On a small grinder this piece clamps the outer face of a 50 × 13 mm corundum wheel, which idles at 8,000 rpm and is driven with 0.07 N m, in dry grit. Taking the wheel's outer face as datum, it bears there through 0.3 mm of card, opposite an inner flange that presses only on a ring from 20 to 28 mm in diameter; the arbor ends 3.6 mm short of the clamping face, and an M5 × 20 countersunk screw on the axis enters it and needs at least 7 mm of thread. We need 4,000 a year.

The wheel is brittle, so it must be squeezed between two equal rings. The flange is 28 mm across with a recess 20 mm wide and 0.5 mm deep, which matches the ring on the far side and leaves no bending in the wheel.

The torque is small: 0.07 N m at a mean radius of 12 mm is 6 N. Stiffness matters more, because the screw pulls at the centre and the flange bears at its edge. It is 8.5 mm thick, which leaves 5 mm of solid metal under the countersink. The screw then has 20 − 8.5 − 3.6 = 7.9 mm in the arbor. Its cone centres the flange, as the hole has 0.5 mm of clearance.

It is turned from free-cutting steel bar. Rim, clamping face and recess are cut in one chucking, so they run true. Zinc plating protects it.

CAD program (FreeCAD, mm):

```python
"""Wheel flange.

z = 0 is the clamping face, which the card holds 0.3 mm off the wheel's outer face; z runs away from the wheel, to the screw's head.
"""

import FreeCAD as App
import Part
from FreeCAD import Vector

CLEAR = {3: 3.4, 4: 4.5, 5: 5.5, 6: 6.6}  # holes for screws
FLANGE_D = 28
OUTER_FLANGE = 8.5
RECESS_D = 20
RECESS = 0.5
HEAD_D = 11.2

flange = Part.makeCylinder(FLANGE_D / 2, OUTER_FLANGE)
top_edges = [e for e in flange.Edges if e.BoundBox.ZMin > OUTER_FLANGE - 0.01]
flange = flange.makeFillet(1, top_edges)

recess = Part.makeCylinder(RECESS_D / 2, RECESS)
hole = Part.makeCylinder(CLEAR[5] / 2, OUTER_FLANGE)
# 90 degree countersink, as deep as its radius
countersink = Part.makeCone(
    HEAD_D / 2, 0, HEAD_D / 2, Vector(0, 0, OUTER_FLANGE), Vector(0, 0, -1)
)

result = flange.cut(recess).cut(hole).cut(countersink).removeSplitter()
Part.show(result)
```
